This ring is the fixed side of a robot joint's output bearing, and the customer's link bolts to it. Measure up from its lower face.

- Gear ring below: 41 mm pilot, 2 high, then a smaller step up to 2.75. A 1 mm O-ring lies round the step and needs a face at 2.8 to seal against. Four 1.5 mm pins stand 2 mm up from the gear ring's rim on a 47 mm circle, at 7.5 degrees in each quarter. M2 cap screws come down through the stack on that circle at 30 and 60 degrees.
- Link: seats at 4.6, bore 42 mm, M2.5 screws on the same circle at 0, 15, 45 and 75 degrees. Nothing may stand above its seat there.
- Rollers: 2.5 × 2.4 mm, crossed at 45 degrees, centres on a 33.8 mm circle at 8.9.
- Rotary seal: 40 mm outside, 2.5 high, from 11.2. Its lip runs on a turning flange, 34 mm across from 10.8 up.
- A flexing cup turns inside, 36 mm across up to 5.2; its 23 mm boss goes on to 6.6.

It carries 180 N, 12 N m of bending and 35 N m of torque. Outside, 60 mm is free; overall height 14 mm. Indoors, greased. 2,000 a year.

Within the link's 42 mm bore there is no room for a bearing ring inside a carrier, so the ring is the race. I turn it from 100Cr6 bearing tube, induction harden the race only, and grind race and pilots. The flange stays soft enough for its sixteen M2.5 threads. Blackening protects the outside.

The V-shaped race leaves 2.1 mm of steel behind it. A 0.8 mm relief at its root lets the grinding wheel run out. The lands beside the race open to 34.3 mm, and the seal's seat keeps a 1 mm wall.

The flange is 52 mm across, which puts 1.25 mm of steel outside each M2.5 thread. Open notches 2.2 mm deep sink the M2 heads below the link's seat and leave 2.4 mm under them.

Torque goes through the four pins, pressed into blind holes: 35,000 / (4 × 23.5) = 372 N on each, 211 MPa of shear.

The part in CadQuery (millimetres):

```python
"""Outer ring. Heights (_z) run from the joint's rear face; the finished solid has its origin at the ring's lower face, ring_z."""

import math
import cadquery as cq

flange_d = 52
boss_d = 42
ring_z = 45.7
flange_top_z = 50.3
boss_top_z = 59.5
lead_in = 0.3
edge = 0.2
pin_grip = 0.02  # press fit of the pins, on diameter
clearance = {2: 2.2, 3: 3.2}


def around(count, first=0):
    return [first + 360 * k / count for k in range(count)]


def polar(radius, angles):
    return [(radius * math.cos(math.radians(a)), radius * math.sin(math.radians(a))) for a in angles]


bolt_r = 23.5
flange_angles = sorted(around(4, 30) + around(4, 60))
mount_angles = [a for a in around(24) if a not in flange_angles]
mount_thread = 2.5
notch_w = 4.2
notch_h = 2.2
seal_d = 40
seal_h = 2.5
seal_z = boss_top_z - 0.1 - seal_h
roller_d = 2.5
roller_r = 16.9
race_z = 54.6
race_half = roller_d / math.sqrt(2)  # no play: the rollers are picked from grades 2 um apart
land_gap = 0.25
race_edge = race_half - land_gap
relief_w = 0.8
race_ring_z = 52.3
cup_room_d = 37.5
spline_pilot_d = 41
spline_top_z = 48.45
end_gap = 0.05
spline_pin_d = 1.5
spline_pin_l = 4
spline_pin_angles = around(4, 7.5)


def corners(points):
    """(radius, height) points; a third number chamfers that corner."""
    out = []
    for k, (r, z, *cut) in enumerate(points):
        if not cut:
            out.append((r, z))
            continue
        for other in (points[k - 1], points[(k + 1) % len(points)]):
            share = cut[0] / math.dist((r, z), other[:2])
            out.append((r + (other[0] - r) * share, z + (other[1] - z) * share))
    return out


def facing(z, up=True):
    """A work plane at height z that looks up or down."""
    return cq.Workplane(cq.Plane((0, 0, z), (1, 0, 0), (0, 0, 1 if up else -1)))


outer_ring_section = [
    (spline_pilot_d / 2, ring_z, lead_in), (flange_d / 2, ring_z, edge), (flange_d / 2, flange_top_z, edge),
    (boss_d / 2, flange_top_z), (boss_d / 2, boss_top_z, lead_in), (seal_d / 2, boss_top_z, lead_in), (seal_d / 2, seal_z),
    (roller_r + land_gap, seal_z, edge), (roller_r + land_gap, race_z + race_edge),
    (roller_r + race_half - relief_w / 2, race_z + relief_w / 2), (roller_r + race_half + edge, race_z + relief_w / 2),
    (roller_r + race_half + edge, race_z - relief_w / 2), (roller_r + race_half - relief_w / 2, race_z - relief_w / 2),
    (roller_r + land_gap, race_z - race_edge), (roller_r + land_gap, race_ring_z, edge), (cup_room_d / 2, race_ring_z),
    (cup_room_d / 2, spline_top_z + end_gap), (spline_pilot_d / 2, spline_top_z + end_gap)]

top = flange_top_z - ring_z
ring = (
    cq.Workplane("XZ")
    .polyline([(r, z - ring_z) for r, z in corners(outer_ring_section)])
    .close()
    .revolve(360, (0, 0, 0), (0, 1, 0))
)

# Open seats for M2 cap heads in the 52 mm rim.
notches = [
    cq.Location((0, 0, 0), (0, 0, 1), a) * cq.Location((bolt_r + notch_w / 2, 0, 0))
    for a in flange_angles
]
ring = (
    ring.copyWorkplane(facing(top))
    .pushPoints(notches)
    .slot2D(2 * notch_w, notch_w)
    .cutBlind(-notch_h)
)
ring = (
    ring.copyWorkplane(facing(top))
    .pushPoints(polar(bolt_r, flange_angles))
    .hole(clearance[2])
)
ring = (
    ring.copyWorkplane(facing(top))
    .pushPoints(polar(bolt_r, mount_angles))
    .cskHole(mount_thread, mount_thread + 0.2, 90)
)

# Blind press seats and their pilot holes; y is reversed on a plane that looks down.
pin_places = [(x, -y) for x, y in polar(bolt_r, spline_pin_angles)]
ring = (
    ring.copyWorkplane(facing(0, up=False))
    .pushPoints(pin_places)
    .cskHole(spline_pin_d - pin_grip, spline_pin_d + 0.2, 90, spline_pin_l / 2)
)
ring = (
    ring.copyWorkplane(facing(0, up=False))
    .pushPoints(pin_places)
    .hole(spline_pin_d - 0.2, spline_pin_l / 2 + 0.6)
)

result = ring
```
